We need a link between an actuator and a cross rod in a treadmill's adjustable cushioning.

Take the ram's pin hole as datum. The ram is 20 mm in diameter, ends 10 mm beyond the datum, and has a 6.4 mm cross hole for an M6 bolt. The rod is 17.46 mm in diameter, 632 mm long and in one piece. It must lie square to the ram, parallel to the bolt, just ahead of the ram's end, and it turns almost two turns as the ram makes its 200 mm stroke.

The actuator pushes or pulls 1,500 N. With the ram drawn in, the actuator's body, 33 mm in diameter, ends 20 mm behind the datum. At full stroke a frame tube stands 142 mm beyond the datum, and a moving belt passes 37 mm above the ram's axis. Conditions are dry and dusty. Quantity: 2,000 a year, one per machine.

The rod can't pass through the ram itself: a hole for it would leave about 1 mm each side. A short tube over the ram's end carries it instead.

The tube is mild steel, 28.6 mm outside with a 4.2 mm wall, so its 20.2 mm bore slips over the 20 mm ram. It is 52 mm long, sawn, drilled in a jig and zinc plated. One cross hole, 6.4 mm, takes the bolt. The other, 17.86 mm, lies 24 mm further on. That leaves 5 mm between the ram's tip and the hole, and 0.4 mm of play for the rod to turn.

The weakest section is beside the large hole, where about 152 mm² remains: 1,500 / 152 = 10 MPa. Beyond the hole 7 mm of tube is left.

The part in FreeCAD (millimetres):

```python
"""Cushion yoke."""

import FreeCAD as App
import Part
from FreeCAD import Vector

YOKE, YOKE_ENDS, YOKE_REACH, YOKE_HOLE = (28.575, 4.2), (-12, 40), 24, 17.86  # a tube on the ram's end carries the rod
CUSHION_UNIT = (305, 200, 6.4, 20, 20, 33, 38, 58, 30)

d, wall = YOKE
start, end = YOKE_ENDS
base = Vector(0, 0, start)
yoke = Part.makeCylinder(d / 2, end - start, base).cut(
    Part.makeCylinder(d / 2 - wall, end - start, base)
)
for hole, z in ((CUSHION_UNIT[2], 0), (YOKE_HOLE, YOKE_REACH)):
    yoke = yoke.cut(
        Part.makeCylinder(hole / 2, 2 * d, Vector(0, -d, z), Vector(0, 1, 0))
    )

result = yoke
Part.show(result)
```
